The rear third of a patrol rover's body is raised by 25 mm, and this rail carries the raised covers along one side. It stands on a 25 mm wide rail of a welded steel frame. Measured forward from the rail's rear end, cross members meet its inner side at 12.5 and 147.5 mm, M5 cover screws enter from above at 112.5 and 215.5 mm, and 4.8 mm blind rivets hold a 1.5 mm side skin at 57.5 and 297.5 mm. At the front the cover slopes down at 40°. A 6 mm cap plate, parallel to that slope, lies against the rail's front, whose top edge lies 319 mm from the rear end. The load is light: sheet covers and two 0.28 kg antennas, outdoors. We need 80 a year.

The rail has to lift the covers by 25 mm, match a 25 mm rail below and take fasteners from the top and the side. Square S235 tube, 25 x 25 x 2, does all of that with two saw cuts. The rear cut is square. The front one is 50° off square, so its face lies at the cover's 40° slope and the cap plate sits flat on it. This makes the underside about 349 mm long against 319 on top.

The top wall has two 7 mm holes for M5 rivet nuts, because 2 mm of wall is too thin for a useful M5 thread. The 5 mm rivet holes run through both side walls at mid-height, so the same rail serves left and right. Holes are drilled from a template after welding, when the frame has finished moving, and the rail is powder coated with the frame.

The model, in CadQuery:

```python
"""Hump rail. x runs rearward from the top edge of the sloping front, and the rear end lies at x = 319; y points up, with the top face on y = 0."""

import math
import cadquery as cq

SKIN = 1.5
TUBE = 25
WALL = 2
TUBE_R = 3
END_Y = 590
HUMP_Y = 226
HUMP_SLOPE = 40
NUT_HEAD = 1
FOAM_GAP = 1
HUMP_SCREW_Y = (372, 475)
CAP_T = 6
RIVET_HOLE = 5
NUT_HOLE = 7
POST_FACE_Y = END_Y - SKIN - NUT_HEAD


def sin(a):
    return math.sin(math.radians(a))


def tan(a):
    return math.tan(math.radians(a))


LAP_Y = HUMP_Y + (SKIN + FOAM_GAP) / sin(HUMP_SLOPE)  # the deck turns up here, and reaches under the hump cover
HUMP_RAIL_Y = LAP_Y + (TUBE - SKIN - NUT_HEAD) / tan(HUMP_SLOPE) + (SKIN + CAP_T) / sin(HUMP_SLOPE)
FACE_HOLES = [y - HUMP_RAIL_Y for y in HUMP_SCREW_Y]
SIDE_HOLES = [y - HUMP_RAIL_Y for y in (290, 530)]

length = POST_FACE_Y - HUMP_RAIL_Y
start = HUMP_SLOPE - 90


def bar(size, radius):
    """Rounded square bar along x, centred in the tube and longer than the rail at the front."""
    return (
        cq.Workplane("YZ", origin=(-2 * TUBE, -TUBE / 2, 0))
        .rect(size, size)
        .extrude(length + 4 * TUBE)
        .edges("|X")
        .fillet(radius)
    )


# Side view of the rail's length, with the sloping front
span = (
    cq.Workplane("XY")
    .polyline([
        (-TUBE * tan(start), TUBE),
        (length, TUBE),
        (length, -2 * TUBE),
        (2 * TUBE * tan(start), -2 * TUBE),
    ])
    .close()
    .extrude(TUBE, both=True)
)

# Square tube along x with its outer face on y = 0
rail = bar(TUBE, TUBE_R).cut(bar(TUBE - 2 * WALL, TUBE_R - WALL)).intersect(span)

# Holes in the top wall
rail = (
    rail.copyWorkplane(cq.Workplane("ZX"))
    .pushPoints([(0, x) for x in FACE_HOLES])
    .hole(NUT_HOLE, WALL + 0.5)
)

# Holes across both side walls
result = (
    rail.copyWorkplane(cq.Workplane("XY", origin=(0, -TUBE / 2, TUBE / 2)))
    .pushPoints([(x, 0) for x in SIDE_HOLES])
    .hole(RIVET_HOLE)
)
```
